A robot carriage must be slowed near each end of its track. A roller-plunger switch under the carriage has to be held in over the whole slow zone by something fixed to the beam.

Heights are from the floor.

- The beam's inner wall is flat from 76 to 204 mm. It is not milled, and may stand up to 2 mm out of line with the rails. It has three M6 threads at height 188, 190 mm apart.
- The roller is 12 mm in diameter and 4 mm wide. Its middle runs 2.5 mm in front of the wall.
- Its lowest point hangs at 231 when free. The switch needs 5 mm of lift and allows 7.
- Zone: the last 400 mm before the buffer, and 20 mm more while the buffer is pressed.
- Passing speed: up to 1.4 m/s.
- One for each end, 120 a year.

The roller runs so close to the wall that a flat plate screwed against it can carry the roller on its edge. With 5 mm S235, the edge's middle lies exactly under the roller's, with half a millimetre to spare each side. Where the wall is the full 2 mm out of line, the roller overhangs by 1.5 and still bears on 2.5 of its 4 mm. No fold is needed, and the outline is simply laser cut.

The top edge stands at 237 mm, 49 mm above the holes' middles, which lifts the roller by 6 and leaves 1 mm of plunger stroke. An edge at 236 would give only just the 5 mm that the switch needs: the screw holes let the plate sit 0.3 mm low, and then the lift would be 4.7 and the switch might not trip. The higher edge keeps the lift between 5.7 and 6.3 mm, wherever the plate sits in its holes. Its level part is 420 mm long: the 400 mm zone and the buffer's 20.

A ramp at each end drops 7 mm over 14. It starts 1 mm below the free roller, so the roller always lands on the slope and never hits a corner. With the ramps the cam is 448 mm long.

The plate is 61 mm high, which brings it down past the threads. Three 6.6 mm holes take the M6 screws.

CAD program (OpenSCAD, mm):

```openscad
// Slow-down cam. Its origin is the middle of the top edge, 237 mm above the floor; y points up and z toward the beam.

$fn = 96;
eps = 0.01;

BUFFER_STROKE = 20;
END_ZONE = 400;
CAM_T = 5;
CAM_H = 61;
CAM_TOP = 237;
CAM_RAMP = [14, 7];
CAM_SCREW_Z = 188;
CAM_SCREW_PITCH = 190;
CAM_L = END_ZONE + BUFFER_STROKE + 2 * CAM_RAMP[0];
CAM_CORNER_R = 3;
CLEAR = 6.6;  // M6

module cam_outline() {
    hull() {
        for (side = [-1, 1])
            translate([side * (CAM_L / 2 - CAM_CORNER_R), CAM_CORNER_R - CAM_H])
                circle(r = CAM_CORNER_R);
        polygon([
            [CAM_L / 2, -CAM_RAMP[1]],
            [CAM_L / 2 - CAM_RAMP[0], 0],
            [CAM_RAMP[0] - CAM_L / 2, 0],
            [-CAM_L / 2, -CAM_RAMP[1]]
        ]);
    }
}

module cam_holes() {
    for (k = [-1:1])
        translate([k * CAM_SCREW_PITCH, CAM_SCREW_Z - CAM_TOP, -eps])
            cylinder(d = CLEAR, h = CAM_T + 2 * eps);
}

difference() {
    linear_extrude(height = CAM_T)
        cam_outline();
    cam_holes();
}
```
